Design the housing that joins a welding robot's J3 and J4 drives. It rides 600 mm out from the shoulder, whose motor is near its limit. 100 a year.

Datum: J3 axis, x forward, y left, z up.
- J3 reducer: face y −57, spigot 135, flange 159, sixteen M6 on 147. Motor: face y 14, pilot 110, M8 on 145. Grease between them.
- J4 axis: along x at z 170. Reducer: face x 148, spigot 90, flange 110, twelve M4 on 100. Rear motor plate: face x −60, spigot 100, four M6 and two M4 on 116.
- Wire feeder's tray on top: z 246, M6 at x −25 and 115, y ±28.
- Cable hose, 40 mm, enters at (45, −76, 165). Leads leave at (0, 64, 125) and (78, −68, 208).
- Gauges that set the zero of J3 and J4: reamed holes, 5 mm wide and 5 deep, at (90, −74, 0) from the front and (165, 0, 242) from above.

J3 peaks at 1,030 N·m and turns from −165° to 85°, where plus dips the forearm. At 0° the lower arm hangs straight down from J3, with a lug that is 55 mm wide over its two buffers. These are the stops: 2° past either end they strike with 9.4 kN, 109 from the axis, at y −78.

Every kilogram here costs the shoulder 5.9 N·m, so this is aluminium, A356, sand cast round two cores.

Two cylinders cross without meeting. The J3 housing is 184 mm across; reducer and motor close its two ends, and the cored room between them holds the grease. The J4 barrel above is 140 mm outside with 7 mm walls. It thickens to rings at both ends, where the drive's spigots and screws sit.

A neck joins them: a web, 26 mm thick and 58 mm in its middle, between two 16 mm rims. The rims lean forward by 23° and are about 164 mm apart, measured square to them, so 1,030 N·m puts 6.3 kN into each, or 7 MPa.

Two ribs beside the J3 reducer meet the stops. Pads on the barrel carry the tray, and round bosses give each hose and lead a flat face for its grommet. The pattern parts at y = 0 with 1.5° of draft, and machined faces carry 3 mm of stock. The barrel's two ends are drawn square; there the pattern needs its draft on top of the stock, up to 1.9 mm at the parting line.

CAD program (FreeCAD, mm):

```python
"""Elbow."""

import math
import FreeCAD as App
import Part
from FreeCAD import Vector

PITCH = {4: 0.7, 6: 1, 8: 1.25}
TAP_DRILL = {4: 3.3, 6: 5, 8: 6.8}
LEAD_IN = 0.5
EDGE_BREAK = 0.4  # on cut edges that a hand meets
DRAFT = 1.5
STOCK = 3  # on the machined faces of castings
ELBOW_RISE = 170
RANGES = [(-170, 170), (-85, 120), (-165, 85), (-180, 180), (-135, 135), (-360, 360)]
OVERRUN = 2
BUFFER_T = 5
BUFFER_Y = -78
STOP_RIB = 18
STOP_RIB_Y = -85
STOP_ROOT = 22
ZERO_D, ZERO_DEPTH = 5, 5
SERVO_130 = dict(pilot=110, pcd=145)
J3_GEAR = dict(flange=159, spigot=135, back=27, pcd=147, n=16)
J4_GEAR = dict(flange=110, spigot=90, back=20, pcd=100, n=12)
BARREL_FACE_Y = -86
HOSE_HOLE = 46
HOSE_BOSS = 60
ARM_INNER_Y = -92
LUG_W = 46
LUG_REACH = ((114, 136), (-120, -98))
ELBOW_D, J3_SEAT_Y, J3_MOTOR_Y, J3_WALL = 184, -57, 14, 11
BARREL_D, BARREL_X, BARREL_WALL, BARREL_RING, J4_SEAT_X = 140, (-60, 175), 7, 100, 148
NECK_WEB, NECK_RIM, NECK_RIM_T = (-22, 4), (-60, 11), 16
NECK_FRONT, NECK_BACK = ((72, -40), (142, 125)), ((-78, 25), (-36, 125))
TRAY_PAD_X, TRAY_PAD_W, TRAY_PAD_Y, TRAY_SCREW_Y, TRAY_Z = (-25, 115), 30, 42, 28, 246
ELBOW_HOSE, J3_NIPPLE = Vector(45, -76, 165), Vector(-90, -8, 0)
J3_LEAD, FEEDER_LEAD = Vector(0, 64, 125), Vector(78, -68, 208)
LEAD_HOLE = 24
LEAD_BOSS = 32
CAP_PCD = 116
WAYS = {"+x": Vector(1, 0, 0), "-x": Vector(-1, 0, 0), "+y": Vector(0, 1, 0), "-y": Vector(0, -1, 0), "+z": Vector(0, 0, 1), "-z": Vector(0, 0, -1)}
ORIGIN = Vector(0, 0, 0)


def sin(degrees):
    return math.sin(math.radians(degrees))


def cos(degrees):
    return math.cos(math.radians(degrees))


def tan(degrees):
    return math.tan(math.radians(degrees))


def bolt_circle(centre, way, pcd, count, start=0):
    """Points round an axis along x or y."""
    points = []
    for k in range(count):
        angle = start + 360 * k / count
        u, v = pcd / 2 * cos(angle), pcd / 2 * sin(angle)
        points.append(centre + (Vector(u, 0, v) if way[1] == "y" else Vector(0, u, v)))
    return points


def grid(xs, ys, zs):
    return [Vector(x, y, z) for x in xs for y in ys for z in zs]


def both(size):
    return -size, size


def shifted(points, way, by):
    return [p + WAYS[way] * by for p in points]


def outline(corners, inset=0):
    """A wire in the XZ plane through corners (x, z), or (x, z, radius) where they are rounded."""
    points, bends = [Vector(c[0], 0, c[1]) for c in corners], []
    for k, (corner, point) in enumerate(zip(corners, points)):
        back = (points[k - 1] - point).normalize()
        on = (points[(k + 1) % len(points)] - point).normalize()
        half = back.getAngle(on) / 2
        middle = (back + on).normalize()
        point = point + middle * (inset / math.sin(half))
        if len(corner) > 2 and corner[2]:
            radius = corner[2] - inset
            reach, rise = radius / math.tan(half), radius / math.sin(half) - radius
            bends.append([point + back * reach, point + middle * rise, point + on * reach])
        else:
            bends.append([point])
    return joined(bends)


def joined(bends):
    """A wire from corners (one point) and arcs (three points), with straight lines between them."""
    edges = []
    for bend, after in zip(bends, bends[1:] + bends[:1]):
        if len(bend) == 3:
            edges.append(Part.Arc(*bend).toShape())
        if (after[0] - bend[-1]).Length > 1e-6:
            edges.append(Part.LineSegment(bend[-1], after[0]).toShape())
    return Part.Wire(edges)


def oblong(us, vs, radius=0, inset=0):
    return outline([(us[0], vs[0], radius), (us[1], vs[0], radius), (us[1], vs[1], radius), (us[0], vs[1], radius)], inset)


def strip(line, width, inset=0):
    """A wire round a line, with half-round ends."""
    a, b = [Vector(u, 0, v) for u, v in line]
    along = (b - a).normalize() * (width / 2 - inset)
    across = Vector(along.z, 0, -along.x)
    return joined([[b + across, b + along, b - across], [a - across, a - along, a + across]])


def drafted(span, profile, *sizes):
    """Solids that run from the parting plane y = 0 to each end of the span, with draft."""
    solids = []
    for end in span:
        far = profile(*sizes, inset=abs(end) * tan(DRAFT)).translated(Vector(0, end, 0))
        solids.append(Part.makeLoft([profile(*sizes), far], True, True))
    return solids


def turned(profile, point=ORIGIN, way="+z"):
    """Revolves a profile of (diameter, height) or (diameter, height, radius) about an axis through a point."""
    section = Part.Face(outline([(c[0] / 2, *c[1:]) for c in profile]))
    solid = section.revolve(Vector(0, 0, 0), Vector(0, 0, 1), 360)
    z_dir = WAYS[way]
    x_dir = Vector(0, 1, 0) if way[1] == "x" else Vector(1, 0, 0)
    turn = App.Rotation(x_dir, z_dir.cross(x_dir), z_dir, "ZXY")
    return solid.transformed(App.Placement(point, turn).toMatrix())


def holes(points, way, d, depth):
    """Holes whose mouths lie at the points and look the given way."""
    return [Part.makeCylinder(d / 2, depth, p, WAYS[way] * -1) for p in points]


def drilled(points, way, d, depth):
    """Holes that end in the point of a 118 degree drill."""
    return [turned([(0, 0), (d, 0), (d, -depth), (0, -depth - d / 2 / tan(59))], p, way) for p in points]


def tapped(points, way, m, depth):
    """Blind threads, drilled three pitches deeper."""
    drill, end = TAP_DRILL[m], depth + 3 * PITCH[m]
    return [turned([(0, 0), (m, 0), (m, -depth), (drill, -depth), (drill, -end), (0, -end)], p, way) for p in points]


def seat(point, way, d, depth):
    """A bore with a lead-in chamfer."""
    return turned([(0, 0), (d + 2 * LEAD_IN, 0), (d, -LEAD_IN), (d, -depth), (0, -depth)], point, way)


def reamed(point, way, d, depth):
    """A hole for a gauge pin; it begins a little outside, as some lie on round or cast faces."""
    return drilled(shifted([point], way, 2), way, d, depth + 2)


def faced(point, way, d):
    """Takes the stock off a round face of a casting."""
    return Part.makeCylinder(d / 2, 2 * STOCK, point, WAYS[way])


def J4_AT(x):
    return Vector(x, 0, ELBOW_RISE)


TRAY_HOLES = grid(TRAY_PAD_X, both(TRAY_SCREW_Y), [TRAY_Z])
SPOT_FACE = 14
LUG_FACE = LUG_W / 2 - (BUFFER_Y - ARM_INNER_Y) * tan(DRAFT)
ZERO_Y = BARREL_FACE_Y + 12


def case_holes(gear, centre, way):
    return bolt_circle(centre, way, gear["pcd"], gear["n"], 180 / gear["n"])


def motor_holes(servo, centre, way):
    return bolt_circle(centre, way, servo["pcd"], 4, 45)


def stop_ribs(axis, inner, turn):
    """The two ribs on a housing that the buffers of the lower arm's lug meet; turn is 1 where the lug moves and -1 where the housing does."""
    reach, near = LUG_REACH[axis - 2], LUG_FACE + BUFFER_T + BUFFER_Y * tan(DRAFT)
    span = sorted((math.copysign(inner, reach[0]), max(reach, key=abs) + math.copysign(2, reach[0])))
    ribs = []
    for side, limit in zip(both(1), RANGES[axis - 1]):
        rib = drafted([STOP_RIB_Y], oblong, sorted((side * near, side * (near + STOP_RIB + 4))), span, 4)[0]
        ribs.append(rib.rotated(Vector(0, 0, 0), Vector(0, -1, 0), -turn * (limit + side * OVERRUN)))
    return ribs


def elbow_body():
    """The J3 housing and the J4 barrel, joined by a web between two rims. Parted at y = 0."""
    back, front = BARREL_X[0] - STOCK, BARREL_X[1] + STOCK
    body = turned([(0, BARREL_FACE_Y - STOCK), (ELBOW_D - 5, BARREL_FACE_Y - STOCK), (ELBOW_D, 0), (ELBOW_D - 1, J3_MOTOR_Y + STOCK), (0, J3_MOTOR_Y + STOCK)], way="+y")
    solids = [turned([(0, back), (BARREL_D, back), (BARREL_D, 120, 10), (BARREL_D + 4, 128, 10), (BARREL_D + 4, front), (0, front)], J4_AT(0), "+x")]
    solids += drafted(NECK_WEB, outline, [*NECK_FRONT, *reversed(NECK_BACK)])
    solids += drafted((NECK_RIM[0] + 6, NECK_WEB[1]), oblong, both(52), (55, 135), 10)
    for line in (NECK_FRONT, NECK_BACK):
        solids += drafted((NECK_RIM[0] + 12, NECK_RIM[1]), strip, line, NECK_RIM_T)
    for x in TRAY_PAD_X:
        solids += drafted(both(TRAY_PAD_Y), oblong, (x - TRAY_PAD_W / 2, x + TRAY_PAD_W / 2), (ELBOW_RISE + 40, TRAY_Z + STOCK), 3)
    solids.append(turned([(0, -25), (HOSE_BOSS + 3, -25), (HOSE_BOSS, STOCK), (0, STOCK)], ELBOW_HOSE, "-y"))
    for point, way in ((J3_LEAD, "+y"), (FEEDER_LEAD, "-y")):
        solids.append(turned([(0, -34), (LEAD_BOSS + 2, -34), (LEAD_BOSS, STOCK), (0, STOCK)], point, way))
    solids += stop_ribs(3, ELBOW_D / 2 - STOP_ROOT, -1)
    for solid in solids:
        body = body.fuse(solid).removeSplitter()
    return body


def elbow_room():
    """The barrel's hollow, between the rings that carry the J4 motor plate and reducer."""
    inside, back, front = BARREL_D - 2 * BARREL_WALL, BARREL_X[0] + 22, J4_SEAT_X - J4_GEAR["back"]
    return turned([(0, back), (inside, back, 8), (inside, front, 8), (0, front)], J4_AT(0), "+x")


def j3_room():
    """The grease chamber behind the J3 reducer, with bosses for the motor's screws."""
    low, high, inside = J3_SEAT_Y + J3_GEAR["back"], J3_MOTOR_Y - J3_WALL, ELBOW_D - 2 * J3_WALL
    room = turned([(0, low), (inside, low, 6), (inside, high, 6), (0, high)], way="+y")
    for p in motor_holes(SERVO_130, ORIGIN, "+y"):
        boss = Part.Face(strip(((p.x, p.z), (2 * p.x, 2 * p.z)), 22)).extrude(Vector(0, high - low, 0))
        room = room.cut(boss.translated(Vector(0, low, 0)))
    return room


J3_FACE_D = ELBOW_D - 1 - 2 * EDGE_BREAK  # what the broken rim leaves of the motor's face

back, front = BARREL_X
barrel_face = Vector(0, BARREL_FACE_Y, 0)
j3_seat = Vector(0, J3_SEAT_Y, 0)
j3_motor = Vector(0, J3_MOTOR_Y, 0)

cuts = [elbow_room(), j3_room()]
# J3
cuts += [
    faced(barrel_face, "-y", ELBOW_D),
    seat(barrel_face, "-y", J3_GEAR["flange"] + 3, J3_SEAT_Y - BARREL_FACE_Y),
    seat(j3_seat, "-y", J3_GEAR["spigot"], J3_GEAR["back"] + 1),
    tapped(case_holes(J3_GEAR, j3_seat, "-y"), "-y", 6, 14),
    faced(j3_motor, "+y", ELBOW_D + 2),
    turned([(J3_FACE_D, 0), (J3_FACE_D + 4, 0), (J3_FACE_D + 4, -2)], j3_motor, "+y"),
    seat(j3_motor, "+y", SERVO_130["pilot"], J3_WALL),
    tapped(motor_holes(SERVO_130, j3_motor, "+y"), "+y", 8, 15),
]
# J4
cuts += [
    faced(J4_AT(front), "+x", BARREL_D + 10),
    seat(J4_AT(front), "+x", J4_GEAR["flange"] + 2, front - J4_SEAT_X),
    seat(J4_AT(J4_SEAT_X), "+x", J4_GEAR["spigot"], J4_GEAR["back"]),
    tapped(case_holes(J4_GEAR, J4_AT(J4_SEAT_X), "+x"), "+x", 4, 12),
    faced(J4_AT(back), "-x", BARREL_D + 10),
    seat(J4_AT(back), "-x", BARREL_RING, 22),
    tapped(bolt_circle(J4_AT(back), "-x", CAP_PCD, 4, 45), "-x", 6, 14),
    tapped(bolt_circle(J4_AT(back), "-x", CAP_PCD, 2), "-x", 4, 10),
]
# feeder tray, hose, leads and grease nipple
cuts += [
    Part.makeBox(front - back, 2 * TRAY_PAD_Y, STOCK, Vector(back, -TRAY_PAD_Y, TRAY_Z)),
    tapped(TRAY_HOLES, "+z", 6, 12),
    faced(ELBOW_HOSE, "-y", HOSE_BOSS + 4),
    holes([ELBOW_HOSE], "-y", HOSE_HOLE, 24),
]
for point, way in ((J3_LEAD, "+y"), (FEEDER_LEAD, "-y")):
    cuts += [faced(point, way, LEAD_BOSS + 3), holes([point], way, LEAD_HOLE, 40)]
cuts += [
    holes(shifted([J3_NIPPLE], "-x", 4), "-x", SPOT_FACE, 4),
    holes([J3_NIPPLE], "-x", TAP_DRILL[6], 14),
    holes([J3_NIPPLE], "-x", 6, 7.5),
    reamed(Vector(ELBOW_D / 2 - 2, ZERO_Y, 0), "+x", ZERO_D, ZERO_DEPTH),
    reamed(Vector(BARREL_X[1] - 10, 0, ELBOW_RISE + BARREL_D / 2 + 2), "+z", ZERO_D, ZERO_DEPTH),
]

part = elbow_body()
for tools in cuts:
    part = part.cut(tools)

result = part.removeSplitter()
Part.show(result)
```
